Please design the outer clamp that keeps a robot's swinging flipper on its shaft. Four per robot, 600 a year.

Datum: the flipper plate's outer face. The plate is 12.7 mm thick, with a hub of 54 mm diameter behind it. Six M6 threads in the hub lie on a 40 mm circle, with clearance holes through the plate. The shaft's end is 18 mm in diameter, stands 1.8 mm out of the plate, and has an M6 thread in its centre. Dowels between hub and plate carry the turning load.

A turning robot can push the flipper's tip sideways with 500 N, 250 mm from the shaft. This is the robot's widest point and scrapes along door frames, so stay within 15 mm of the plate and let nothing catch.

The sideways push tilts the plate with 500 x 0.25 = 125 N m. Spread over six screws that lever about the hub's edge, the hardest-pulled one takes about 1.1 kN. An aluminium disc under all six heads spreads that over the plate.

The cap is 62 mm across and 12.8 mm thick, turned from 6061 and then drilled on the mill. Counterbores 6.5 mm deep sink the 6 mm screw heads, so they do not scrape, and leave 6.3 mm of metal under the outer six. A 3 mm chamfer on the outer edge helps it slide off a door frame.

A recess 18.1 mm wide and 2.8 mm deep clears the shaft's end by 1 mm. The seventh screw, in the centre, can therefore pull cap, plate and hub inward along the shaft without the cap bottoming on its end.

The model, in CadQuery:

```python
"""Hub cap."""

import cadquery as cq

HALF_WIDTH = 350  # over the hub caps
EDGE = 0.5  # lead-in chamfers
BREAK = 0.3  # chamfer on the cut edges that a hand meets
SHAFT_NECK_D = 18
SHAFT_END = 339
PLATE_Y = 324.5
PLATE_T = 12.7
CAP_D = 62
HUB_SCREWS = 6
HUB_CIRCLE = 40
CAP_H = HALF_WIDTH - PLATE_Y - PLATE_T
CLEARANCE = {3: 3.4, 4: 4.5, 5: 5.5, 6: 6.6, 8: 9}  # ISO 273, medium

CAP_SEAT = (11, 6.5)  # counterbores
CAP_OUTSIDE = [(CAP_D / 2 - EDGE, 0), (CAP_D / 2, EDGE), (CAP_D / 2, CAP_H - 3), (CAP_D / 2 - 3, CAP_H)]
CAP_RECESS = SHAFT_END - PLATE_Y - PLATE_T + 1  # over the shaft's end
CAP_BORE_D = SHAFT_NECK_D + 0.1
CAP_BORE = [
    (0, CAP_H),
    (0, CAP_RECESS),
    (CAP_BORE_D / 2, CAP_RECESS),
    (CAP_BORE_D / 2, EDGE),
    (CAP_BORE_D / 2 + EDGE, 0),
]

cap = (
    cq.Workplane("XZ")
    .polyline(CAP_OUTSIDE + CAP_BORE)
    .close()
    .revolve(360, (0, 0), (0, 1))
    .faces(">Z")
    .workplane(origin=(0, 0, CAP_H))
    .cboreHole(CLEARANCE[6], *CAP_SEAT)
    .faces(">Z")
    .workplane(origin=(0, 0, CAP_H))
    .polarArray(HUB_CIRCLE / 2, 30, 360, HUB_SCREWS)
    .cboreHole(CLEARANCE[6], *CAP_SEAT)
    .faces(">Z")
    .edges(cq.selectors.RadiusNthSelector(0))
    .chamfer(BREAK)
)

result = cap
```
